- A non-return flap: water and dirt lift it on their way up into a filter basket, and it must fall shut and hold the dirt when the pump stops.
- Datum: basket centre, top face of the inlet's roof z = 0; mm.
- The opening is 104 x 20, from y -13 to 7, corner radius 4, in a flat roof 2 thick and 111 x 31 overall.
- Four 3.0 holes pass the roof at y 11, x ±15 and ±45. Below it there is free room to y 13.7 and 18 deep, open at the bottom.
- Flow 15 m³/h; the flap should open about 70 degrees.
- When the robot is lifted out, up to 120 of water stands on it: 1.2 kPa.
- Chlorinated water, leaves and grit. 30,000 a year, fitted without tools.

The flap must be limp where it bends and stiff where it spans the opening. One silicone piece can be both, by thickness alone.

A sheet 1 thick overlaps the opening by 3 at the ends and the free edge. Over the opening a pad brings it to 2.4. Under 1.2 kPa across the 20 span, with silicone at about 2.5 MPa, the pad sags 0.9. The bare sheet would sag 12 and be pushed through. The pad stops at y 5, and the thin strip between it and the stems is the hinge.

Four stems are moulded on at the holes. Each is 2.9 thick with a 4.2 barb that grips the 2 thick roof. They reach 14 below the surface, at the edge of the flow.

A stem that ends with its barb, 5 below the surface, can't be fitted by hand. The barb's cone jams in the 3.0 hole with its tip only 1.3 in, 0.7 short of the roof's underside. So there is nothing to pull, and pushing only swells the soft stem in its hole. Each stem therefore has a tail 2.4 thick that runs on from the cone to 14 below the surface. When the cone jams, about 8 of the tail stands out under the roof to pull the barb through by. Once fitted, it ends 6 above the open bottom.

Silicone resists chlorine and stays soft. It is pressed in a plain two-part mould, and the barbs strip out because the rubber gives.

The model, in build123d:

```python
"""Inlet flap. It lies on the basket's throat, at z = 0, and lifts with the flow; its thick pad bears the water above it when the robot is lifted."""

from build123d import *

DRAFT = 1
BASKET_WALL = 2
CHIMNEY_L = 28
THROAT_W = 104
THROAT_L = 20
FLAP_STEMS = (-45, -15, 15, 45)
FLAP_PAD_T = 2.4
FLAP_TAIL_END = 14  # below the sheet: the tails pull the barbs through the roof


def oblong(x0, x1, y0, y1, r=0):
    with BuildSketch() as outline:
        with Locations(((x0 + x1) / 2, (y0 + y1) / 2)):
            RectangleRounded(x1 - x0, y1 - y0, r) if r else Rectangle(x1 - x0, y1 - y0)
    return outline.sketch


def drafted(outline, wide, narrow, draft=DRAFT, mode=Mode.ADD, r=0):
    """Extrudes an outline from height wide to height narrow, leaning in by the draft; r rounds its narrow end."""
    solid = Solid.extrude_taper(outline.face(), (0, 0, abs(narrow - wide)), draft)
    solid = solid.fillet(r, solid.edges().group_by(Axis.Z)[-1]) if r else solid
    add(Pos(0, 0, wide) * (solid if narrow > wide else solid.mirror(Plane.XY)), mode=mode)


def straight(outline, z0, z1, mode=Mode.ADD):
    add(Solid.extrude(Pos(0, 0, z0) * outline.face(), (0, 0, z1 - z0)), mode=mode)


def turned(*points, mode=Mode.ADD):
    """Revolves a section of (radius, height) points about z."""
    add(Solid.revolve(Face(Wire.make_polygon([(r, 0, z) for r, z in points])), 360, Axis.Z), mode=mode)


FLAP_STEM_Y = CHIMNEY_L / 2 - 3
THROAT_Y = -3


def barbed_stem(d, grip, end, way):
    """A stem for a hole d across; from the barb's cone a thinner tail runs on to end."""
    turned(*[(r, way * z) for r, z in ((0, 0), (d / 2 - 0.05, 0), (d / 2 - 0.05, grip), (d / 2 + 0.6, grip), (d / 2 + 0.6, grip + 0.6), (d / 2 - 0.3, grip + 2.2), (d / 2 - 0.3, end), (0, end))])


with BuildPart() as flap:
    straight(oblong(-THROAT_W / 2 - 3, THROAT_W / 2 + 3, THROAT_Y - THROAT_L / 2 - 3, FLAP_STEM_Y + 4, 5), 0, 1)
    drafted(oblong(-THROAT_W / 2 - 2.5, THROAT_W / 2 + 2.5, THROAT_Y - THROAT_L / 2 - 2.5, THROAT_Y + THROAT_L / 2 - 2, 4.5), 1, FLAP_PAD_T, 10)
    with Locations(*[(x, FLAP_STEM_Y) for x in FLAP_STEMS]):
        barbed_stem(3, BASKET_WALL, FLAP_TAIL_END, -1)

result = flap.part
```
